First gear of a toy's walking drive, on the motor shaft.

1. Shaft: 2 mm, knurled. Measured from the shaft's tip, the motor's bearing boss begins at 7.9 mm. The pinion may reach 1.5 mm past the tip.
2. It drives an acetal wheel of 34 teeth, module 0.5, 20° pressure angle, profile shift -0.35. The centres are 11.0 mm apart and the ratio is 3.4 to 1.
3. The wheel's face, 2.5 mm wide, lies from 1.4 mm past the tip to 1.1 mm along the shaft.
4. Motor: 8,000 rpm free, 4.3 mN m at stall, both directions, with frequent stalls.
5. Greased, indoors, and quiet enough for a living room.
6. No keys, screws or adhesive on the shaft.

We need 100,000 a year.

The ratio and the mating wheel call for ten teeth. Unshifted, ten teeth at 20° would be badly undercut, so the profile is shifted by +0.35. That thickens the roots and matches the wheel's -0.35, which keeps the centres at 11.0 mm. The tips come to 6.3 mm and the roots to 4.1 mm.

Acetal is tough and runs quietly on the acetal wheel as long as the pair is greased; dry, the two would wear and could squeak. Load is no difficulty: 4.3 mN m at 2.5 mm is 1.7 N, or about 5 MPa at the tooth root over 2.4 mm of face.

The grip on the shaft sets the length. At 7 mm the pinion overhangs the tip by 1.3 mm to meet the wheel, and still covers 5.7 mm of knurl, clear of the motor's boss. Less the 0.3 mm chamfer, 5.4 mm of that grips. The bore is 1.95 mm, a 0.05 mm press, with about 1.1 mm of plastic between it and the tooth roots. A chamfer starts it on the shaft.

Straight teeth leave the mould endwise, with the gate on the end face toward the motor. Its vestige has 2.2 mm to the boss there, but only 0.2 mm to the limit at the free end.

The part in FreeCAD (millimetres):

```python
"""Motor pinion. Z = 0 is its free end, 1.3 past the shaft's tip; Z runs toward the motor."""

import math
import FreeCAD as App
import Part
from FreeCAD import Vector

LEAD_IN = 0.3  # the chamfer at the bore's mouth
MODULE = 0.5
PINION = 10
SHIFT = 0.35
BACKLASH = 0.09
LEG_MOTOR_SHAFT = 2


def toothed(teeth, shift, z0, z1):
    """An involute spur gear, with a tooth on +X."""
    pitch, pressure = MODULE * teeth / 2, math.radians(20)
    base = pitch * math.cos(pressure)
    tip = pitch + MODULE * (0.95 + shift)
    root = pitch - MODULE * (1.25 - shift)

    def involute(r):
        a = math.acos(min(base / r, 1))
        return math.tan(a) - a

    def half(r):
        thickness = MODULE * (math.pi / 2 + 2 * shift * math.tan(pressure)) - BACKLASH / 2
        return thickness / (2 * pitch) + involute(pitch) - involute(r)

    def point(r, k, way):
        angle = math.tau * k / teeth + way * half(r)
        return Vector(r * math.cos(angle), r * math.sin(angle), z0)

    edges = []
    for k in range(teeth):
        flanks = [[point(r, k, way) for r in (root, (root + tip) / 2, tip)] for way in (-1, 1)]
        edges += [
            Part.Arc(*flanks[0]).toShape(),
            Part.makeLine(flanks[0][2], flanks[1][2]),
            Part.Arc(*flanks[1][::-1]).toShape(),
            Part.makeLine(flanks[1][0], point(root, (k + 1) % teeth, -1)),
        ]
    return Part.Face(Part.Wire(edges)).extrude(Vector(0, 0, z1 - z0))


def bore(shape, mouth, d):
    """Cuts a hole up from Z = 0, d across, with a chamfered mouth at its top."""
    hole = Part.makeCylinder(d / 2, mouth)
    lead_in = Part.makeCone(d / 2, d / 2 + LEAD_IN, LEAD_IN, Vector(0, 0, mouth - LEAD_IN))
    return shape.cut(hole).cut(lead_in)


shaft = LEG_MOTOR_SHAFT

pinion = toothed(PINION, SHIFT, 0, 7)
pinion = bore(pinion, 7, shaft - 0.05)

result = pinion
Part.show(result)
```
